- Gives a motor's rear ball bearing a lasting seat inside an aluminium bracket.
- Bracket: bore 51 H7, 16.5 mm deep to a flat floor.
- Bearing: 47 mm outside, 14 mm wide. Its outer ring must slide along the shaft as the shaft grows, pushed by a 90 N spring washer that lies on the floor.
- Radial load: up to 1,800 N.
- The bracket heats by up to 80 K. The part must stay tight in it, and its own bore must not grow away from the bearing.
- 5,000 a year.

Aluminium grows about 0.04 mm more than the steel bearing over this bore and temperature rise, so the ring would rattle and wear its seat. A steel sleeve grows nearly as the bearing does and resists the sliding.

C45 hollow bar is turned to 51.1 mm outside, js7. In the 51 H7 bore the least interference is 0.1 − 0.015 − 0.03 = 0.055 mm. Heat takes about 0.04 mm of that, so the sleeve stays tight without a pin.

The bore is 47.01 mm, which leaves the bearing free to float. Pressing in squeezes the wall, only 2 mm thick, so the bore is honed to size afterwards, in place. Heat then eases the squeeze: in the bracket's boss, 57.5 mm outside, about a third of the lost 0.04 mm comes back as a wider bore. So the bore does grow away from the bearing, by about 0.014 mm, and misses the brief by that much. With the bore's H6 and the bearing's own 0.011 mm, the play when hot is at most 0.01 + 0.016 + 0.011 + 0.014 = 0.051 mm, about that of a plain H8 seat, so the ring is still guided. To meet the brief, the sleeve must be of 36% nickel iron (Invar) instead of C45, and 51.15 mm outside. Over 80 K its bore then widens by about 0.006 mm of its own and 0.035 mm as the squeeze eases, 0.041 mm in all, while the bearing grows by 0.045 mm; the 0.01 mm of play takes up the difference. The least interference, 0.15 − 0.015 − 0.03 = 0.105 mm, outlasts the 0.083 mm that heat then takes. The sleeve is 16.5 mm long and fills the seat, so the spring washer works inside it too. All four edges are broken by 0.5 mm for pressing in and for the bearing's entry.

The model, in build123d:

```python
"""Bearing sleeve."""

from build123d import *

CAST_FILLET = 1.5
LEAD_IN = 0.5
REAR_BEARING = (20, 47, 14)  # 6204
SLEEVE_BORE = REAR_BEARING[1] + 0.01  # H6: the outer ring floats in a steel sleeve
REAR_SEAT_D, SLEEVE_GRIP = 51, 0.1  # still tight when hot
REAR_BOSS_FROM = -12.5
REAR_SEAT_FLOOR = -29
SLEEVE_L = REAR_BOSS_FROM - REAR_SEAT_FLOOR


def half_section(line, rounded=(), radius=CAST_FILLET):
    """The sketch of a turned shape; the corners at the listed positions in the line are filleted."""
    with BuildSketch(Plane.XZ) as section:
        with BuildLine():
            Polyline(*line, close=True)
        make_face()
        if rounded:
            fillet([section.vertices().sort_by_distance((*line[k], 0))[0] for k in rounded], radius)
    return section.sketch


def ring_line(bore, outside, length, edge=LEAD_IN):
    """A ring on z = 0 with its four edges broken."""
    a, b = bore / 2, outside / 2
    return [(a, edge), (a + edge, 0), (b - edge, 0), (b, edge), (b, length - edge), (b - edge, length), (a + edge, length), (a, length - edge)]


with BuildPart() as sleeve:
    revolve(half_section(ring_line(SLEEVE_BORE, REAR_SEAT_D + SLEEVE_GRIP, SLEEVE_L)), Axis.Z)

result = sleeve.part
```
